Where a drone's inner wing panel meets the fuselage, this rib closes the panel's end and holds the wing's halves of two blind-mate connectors; the aircraft has two, so 60 are made a year. At the rib the chord is 760 mm, starting 330 mm ahead of the main spar, with a 15% thick, 4% cambered section and 0.8 mm skins. From the main spar's station and the chord plane, it fits round a 69.85 mm spar at (0, 21) and a 19.05 mm spar at (160, 20), and holds a 44 mm power plug at (-145, 21) and a 20 mm signal plug at (90, 20); the connectors' contacts float, and a separate doubler takes the pitching load between the spars.

With the pitching load taken elsewhere, this rib mainly holds the skins' shape and the two plugs. Plywood of 4 mm, cut on the laser, does that, and it bonds well to skins, tubes and plugs alike.

The outline lies 0.95 mm inside the wing's surface: 0.8 mm of skin and 0.15 mm of glue. It keeps its full nose and runs aft to 25 mm short of the trailing edge, because it has to close the panel's end and not just support it.

All four bores are 0.3 mm over their tube or plug, an even glue line. Floating contacts make this good enough for the connectors; no machined seat is needed.

Two holes of 48 mm ahead of the main spar and a smaller one behind the rear spar save mass. They leave about 20 mm or more to the wing's surface, so the rim stays stiff where the skins are bonded.

CAD program (OpenSCAD, mm):

```openscad
// Inner rib 1.

$fn = 96;

BOND = 0.15;  // glue line
THIN_PLY = 4;
ROOT_X = 285;
TIP_X = 2925;
ROOT_LEAD = -330;
TIP_LEAD = -80;
ROOT_CHORD = 760;
TIP_CHORD = 410;
WING_SECTION = [0.15, 0.04];  // thickness and camber
WING_WALL = 0.8;
BLUNT = 3;
SPAR_Z = 21;
REAR_SPAR = [160, 20];
SPAR_D = 69.85;
REAR_SPAR_D = 19.05;
POWER_WAY = [-145, 21];
SIGNAL_WAY = [90, 20];
POWER_PLUG_D = 44;
SIGNAL_PLUG_D = 20;
FOIL_STEPS = [0, 0.0012, 0.005, 0.0125, 0.026, 0.047, 0.08, 0.125, 0.19, 0.27, 0.37, 0.48, 0.59, 0.7, 0.8, 0.88, 0.95, 1];
SPAN_STEPS = 16;  // facets between two points of the section

x = 287.5;
thick = THIN_PLY;

// Leading edge and chord at a distance from the middle.
function lead_at(x) = ROOT_LEAD + (TIP_LEAD - ROOT_LEAD) * (x - ROOT_X) / (TIP_X - ROOT_X);
function chord_at(x) = ROOT_CHORD + (TIP_CHORD - ROOT_CHORD) * (x - ROOT_X) / (TIP_X - ROOT_X);

lead = lead_at(x);
chord = chord_at(x);

// Half thickness and camber line of a four-digit section of unit chord.
function naca_half(s) =
    5 * WING_SECTION[0] * (0.2969 * sqrt(s) - 0.126 * s - 0.3516 * pow(s, 2) + 0.2843 * pow(s, 3) - 0.1036 * pow(s, 4));
function naca_camber(s) =
    WING_SECTION[1] * (s < 0.4 ? (0.8 * s - s * s) / 0.16 : (0.2 + 0.8 * s - s * s) / 0.36);

// How far the upper (1) or lower (-1) surface stands from the chord plane, u behind the leading edge.
function foil_height(u, chord, side) =
    chord * (naca_half(u / chord) + side * naca_camber(u / chord)) + BLUNT * u / chord;

// One surface, from the leading edge to short of the trailing edge.
function foil_points(lead, chord, side, inset = 0) = [
    for (u = concat([for (s = FOIL_STEPS) s * (chord - 30)], [chord - 19, chord - 12]))
        let (h = foil_height(u, chord, side),
             slope = u > 0 ? atan2(foil_height(u + 1e-4, chord, side) - h, 1e-4) : 90)
        [lead + u + inset * sin(slope), side * (h - inset * cos(slope))]
];

// Distance along a row of points.
function running_length(p) = [
    for (i = 0, s = 0; i < len(p); s = s + (i + 1 < len(p) ? norm(p[i + 1] - p[i]) : 0), i = i + 1) s
];

// Slope at the first of four points q of the cubic through them.
function end_slope(p, t, q) = [1, 1, 1] * [
    for (j = [1:3])
        let (a = q[0], b = q[j], c = q[j % 3 + 1], d = q[(j + 1) % 3 + 1])
        (p[b] - p[a]) / (t[b] - t[a]) * (t[a] - t[c]) / (t[b] - t[c]) * (t[a] - t[d]) / (t[b] - t[d])
];

// Settles the inner slopes m until the curvature is continuous.
function smooth_slopes(p, t, m, rounds = 40) = rounds == 0 ? m :
    smooth_slopes(p, t, [
        for (i = [0:len(p) - 1])
            if (i == 0 || i == len(p) - 1) m[i]
            else
                let (h0 = t[i] - t[i - 1], h1 = t[i + 1] - t[i])
                (3 * (h1 / h0 * (p[i] - p[i - 1]) + h0 / h1 * (p[i + 1] - p[i]))
                    - h1 * m[i - 1] - h0 * m[i + 1]) / (2 * (h0 + h1))
    ], rounds - 1);

// Cubic spline that passes the points p at the parameters t.
function spline(p, t) =
    let (n = len(p) - 1,
         m = smooth_slopes(p, t, [
             for (i = [0:n])
                 i == 0 ? end_slope(p, t, [0, 1, 2, 3]) :
                 i == n ? end_slope(p, t, [n, n - 1, n - 2, n - 3]) : [0, 0]
         ]))
    concat([
        for (i = [0:n - 1], k = [0:SPAN_STEPS - 1])
            let (f = k / SPAN_STEPS, g = 1 - f, h = t[i + 1] - t[i])
            p[i] * (1 + 2 * f) * g * g + m[i] * h * f * g * g
                + p[i + 1] * f * f * (3 - 2 * f) - m[i + 1] * h * f * f * g
    ], [p[n]]);

function foil_edge(lead, chord, side, inset) =
    spline(foil_points(lead, chord, side, inset), running_length(foil_points(0, 500, side)));

module hole(d, point) {
    translate(point) circle(d = d);
}

// A rib that fits inside the skins, as far aft as end.
module rib_outline(x, thick, end, inset = WING_WALL + BOND) {
    upper = foil_edge(lead_at(x + thick / 2), chord_at(x + thick / 2), 1, inset);
    lower = foil_edge(lead_at(x + thick / 2), chord_at(x + thick / 2), -1, inset);
    difference() {
        polygon(concat(upper, [for (i = [len(lower) - 1:-1:1]) lower[i]]));
        translate([end, -200]) square([600, 400]);
    }
}

module lighten(stations, most, rim) {
    for (y = stations) {
        top = foil_height(y - lead, chord, 1);
        bottom = -foil_height(y - lead, chord, -1);
        middle = (top + bottom) / 2;
        half = (top - bottom) / 2;
        hole(min(round(2 * (half - rim)), most), [y, round(middle)]);
    }
}

linear_extrude(thick, center = true)
    difference() {
        rib_outline(x, thick, lead + chord - 25);
        hole(SPAR_D + 2 * BOND, [0, SPAR_Z]);
        hole(REAR_SPAR_D + 2 * BOND, REAR_SPAR);
        hole(POWER_PLUG_D + 2 * BOND, POWER_WAY);
        hole(SIGNAL_PLUG_D + 2 * BOND, SIGNAL_WAY);
        lighten([-215, -78, 215], 48, 21);
    }
```
